- Moving top plate of a three-limb robot; it carries a 1 kg tool and must stay level.
- Datum: its centre and underside. Three hinge axes lie 12.7 mm below, tangent to a circle of 127 mm radius, 120° apart.
- Each hinge has a block, 16 mm across and 28.6 long, whose top reaches 1.5 mm above the underside. It has two M5 threads 19 mm apart and a 3 mm dowel between them. Its sides must be held parallel to the hinge's true direction within 0.2°.
- The hinges press up and down on the plate and also twist it.
- Tool face on top: ISO 9409-1-25-4-M4.
- Mass: at most 0.55 kg, as the motors must hold it.
- Five a year.

A plain disc over the three blocks, 279 mm across and 6.35 thick, would weigh 1.05 kg. Windows have to take out nearly half. The hinges twist the plate where they sit, so the metal stays in three spokes 50.8 mm wide, and the rim can be 9.5. Window corners of R 20 spread the stress. That leaves 0.46 kg.

Five plates a year suit a laser for the outline. The places that need accuracy are then milled in one set-up: pockets, dowel holes, tool recess and tool pin hole.

Each pocket is 16.08 mm wide, and 0.08 mm of play along the block's length lets it turn by less than 0.2°. It is 40 mm long with corners of R 5, so its straight sides, 30 mm, touch the block over its full length. At 1.5 mm deep it leaves 4.85 mm under the screws. The tool's M4 threads run through the full plate.

CAD program (build123d, mm):

```python
"""Platform."""

from math import cos, radians, sin
from build123d import *

IN = 25.4
LEAD = 0.3  # lead-in chamfer of bores and shaft ends
MILLED_PLAY = 0.08  # across a milled slot or pocket that locates a piece
CLEAR = {3: 3.4, 4: 4.5, 5: 5.5, 6: 6.6, 8: 9.0}
LIMB_ANGLES = (0, 120, 240)
HINGE_R = 5 * IN  # of the shoulders on the base, and of the hinges under the platform
AXIS_H = 3.75 * IN  # shoulder above the base plate
BASE_T = IN / 2
SLIP = 0.02
BLOCK_T = 16
BLOCK_SCREW_SPACING = 19
SEAT_L, SEAT_R, SEAT_DEPTH = 40, 5, 1.5
PLATFORM_D, PLATFORM_T = 11 * IN, IN / 4
RIM_W, SPOKE_W, WINDOW_R = 3 / 8 * IN, 2 * IN, 20  # each hinge twists its spoke, so the metal lies in the spokes
TOOL_CIRCLE, TOOL_THREAD, TOOL_RECESS, TOOL_PIN = 25, 4, 16, 4  # ISO 9409-1-25-4-M4: four screws, recess H7 and pin hole H7
PIN_D = 3
LIMBS = [Rot(0, 0, angle) * Pos(HINGE_R, 0, BASE_T + AXIS_H) for angle in LIMB_ANGLES]


def polar(r, angles):
    return [(r * cos(radians(a)), r * sin(radians(a))) for a in angles]


def both(x, *rest):
    return [(-x, *rest), (x, *rest)]


def on_base(points):
    """Points (x outward from the middle of a hinge, v along it), for all three limbs, as seen from above."""
    return [tuple((limb * Pos(x, v)).position)[:2] for limb in LIMBS for x, v in points]


class Bore(BasePartObject):
    """A hole that goes down from its location, with a lead-in or under a counterbore (diameter, depth)."""

    def __init__(self, d, depth, lead=0, counterbore=None):
        mouth = [(d + 2 * lead, 0), (d, -lead)] if lead else [(d, 0)]
        if counterbore:
            mouth = [(counterbore[0], 0), (counterbore[0], -counterbore[1]), (d, -counterbore[1])]
        half = Face(Wire.make_polygon([(x / 2, 0, z) for x, z in [(0, 0), *mouth, (d, -depth), (0, -depth)]]))
        super().__init__(Solid.revolve(half, 360, Axis.Z), mode=Mode.SUBTRACT)


def mouth(x, width, lead):
    """The lead-in of a gap that opens at x, toward the side that the lead's sign gives."""
    with BuildSketch() as outline:
        Polygon((x, width / 2 + abs(lead)), (x - lead, width / 2), (x - lead, -width / 2), (x, -width / 2 - abs(lead)), align=None)
    return outline.sketch


BLOCK_SCREWS = [(0, y) for y, in both(BLOCK_SCREW_SPACING / 2)]
PLATFORM_SCREWS, PLATFORM_DOWELS, TOOL_HOLES = on_base(BLOCK_SCREWS), on_base([(0, 0)]), polar(TOOL_CIRCLE / 2, (45, 135, 225, 315))
TOOL_PIN_AT = polar(TOOL_CIRCLE / 2, [0])


def block_seats():
    with BuildSketch() as seats:
        with PolarLocations(HINGE_R, len(LIMBS)):
            RectangleRounded(BLOCK_T + MILLED_PLAY, SEAT_L, SEAT_R)
    return seats.sketch


def platform_outline():
    """A rim, and a broad spoke to each hinge."""
    with BuildSketch() as windows:
        Circle(PLATFORM_D / 2 - RIM_W)
        with PolarLocations(PLATFORM_D / 4, len(LIMBS)):
            Rectangle(PLATFORM_D / 2, SPOKE_W, mode=Mode.SUBTRACT)
        fillet(windows.vertices(), WINDOW_R)
    with BuildSketch() as outline:
        Circle(PLATFORM_D / 2)
        add(windows.sketch, mode=Mode.SUBTRACT)
    return outline.sketch


with BuildPart() as platform:
    extrude(platform_outline(), PLATFORM_T)
    extrude(block_seats(), SEAT_DEPTH, mode=Mode.SUBTRACT)
    for d, holes in ((CLEAR[5], PLATFORM_SCREWS), (TOOL_THREAD, TOOL_HOLES)):
        with Locations(*holes):
            Hole(d / 2)
    for d, holes in ((PIN_D + SLIP, PLATFORM_DOWELS), (TOOL_RECESS, [(0, 0)]), (TOOL_PIN, TOOL_PIN_AT)):
        with Locations((0, 0, PLATFORM_T)), Locations(*holes):
            Bore(d, PLATFORM_T, LEAD)

result = platform.part
```
